A lifting mast slides up and down through a guide head; rollers run in front of it, and this part steadies its back at the lower end of the head. Datum is the mast's axis. The mast is 25 mm round, with a toothed rack 10 mm wide on its back whose tips reach 26.5 mm behind the axis. The head's two plates stand 40 mm apart, centred on the mast. Two M5 screws cross between them, 40 mm behind the axis, one 10 mm above and one 10 mm below the part's middle.

The mast moves 638 mm at 0.31 m/s, dry, in indoor dust. With 1,300 N on the hook, the part sees at most 130 N. The rack must not twist sideways. Four pieces a year.

A half-round channel with a groove behind it is awkward to mill and easy to print. At four a year, PA12 sintered from powder suits it: it slides dry on aluminium, and has no weak layers along the mast.

- The channel is 25.5 mm for the 25 mm mast. It covers only the rear, so the front stays free for the rollers.
- The rack's groove is 10.6 mm wide, which leaves 0.3 mm on each side and stops the mast turning. It ends 1 mm behind the tooth tips.
- The shoe is 36 mm high. On the 14 mm of width left beside the groove, 130 N gives about 0.25 MPa, so wear will be slow.
- It is 40 mm wide and so fills the gap between the plates. The two screws clamp through it, and it also serves as their spacer. Their holes are 5.5 mm.

The part in FreeCAD (millimetres):

```python
"""Guide shoe."""

import FreeCAD as App
import Part
from FreeCAD import Vector

M5_HOLE = 5.5
MODULE = 1.5
FRAME_X = 410
TUBE = 25
PITCH = 20
END_X = FRAME_X - TUBE / 2
MAST_D = 25
MAST_DROP = 8
RACK_W = 10
RACK_H = 14
RACK_PINION = 20
LIFT_SHAFT = (-END_X, 786)
MAST_X = LIFT_SHAFT[0] + MODULE * RACK_PINION / 2 + RACK_H - MODULE + MAST_D / 2
HOOK_BASE = 890
HOOK_RAMP = 30  # how far the ramp under a hook stands behind the mast's axis
HEAD_GAP = 40
SHOES_Z, SHOE_H = (736, 836), 36


def cheeks(x_min, x_max, slot, z, height):
    """A block with rounded upright edges, cut out for the mast and the rack."""
    block = Part.makeBox(x_max - x_min, HEAD_GAP, height, Vector(x_min, -HEAD_GAP / 2, z))
    block = block.makeFillet(1.5, [e for e in block.Edges if e.BoundBox.ZLength > height / 2])
    mast = Part.makeCylinder((MAST_D + 0.5) / 2, height, Vector(0, 0, z))
    rack_w = RACK_W + 0.6
    rack = Part.makeBox(slot, rack_w, height, Vector(-slot / 2, -rack_w / 2, z))
    return block.cut(mast).cut(rack)


def make_guide_shoe(top):
    """Guides the mast's back, and the rack between its cheeks; the mast's axis is z. On the top shoe the hook's cheeks end the stroke."""
    shoe = cheeks(-49, -4, MAST_D + 2 * RACK_H + 2, -SHOE_H / 2, SHOE_H)
    if top:
        height = HOOK_BASE - MAST_DROP - SHOES_Z[1] - SHOE_H / 2
        shoe = shoe.fuse(cheeks(-35, -7, 2 * HOOK_RAMP + 2, SHOE_H / 2, height)).removeSplitter()
    for step in (-1, 1):
        start = Vector(-END_X - MAST_X, -HEAD_GAP / 2, step * PITCH / 2)
        shoe = shoe.cut(Part.makeCylinder(M5_HOLE / 2, HEAD_GAP, start, Vector(0, 1, 0)))
    return shoe


result = make_guide_shoe(False)
Part.show(result)
```
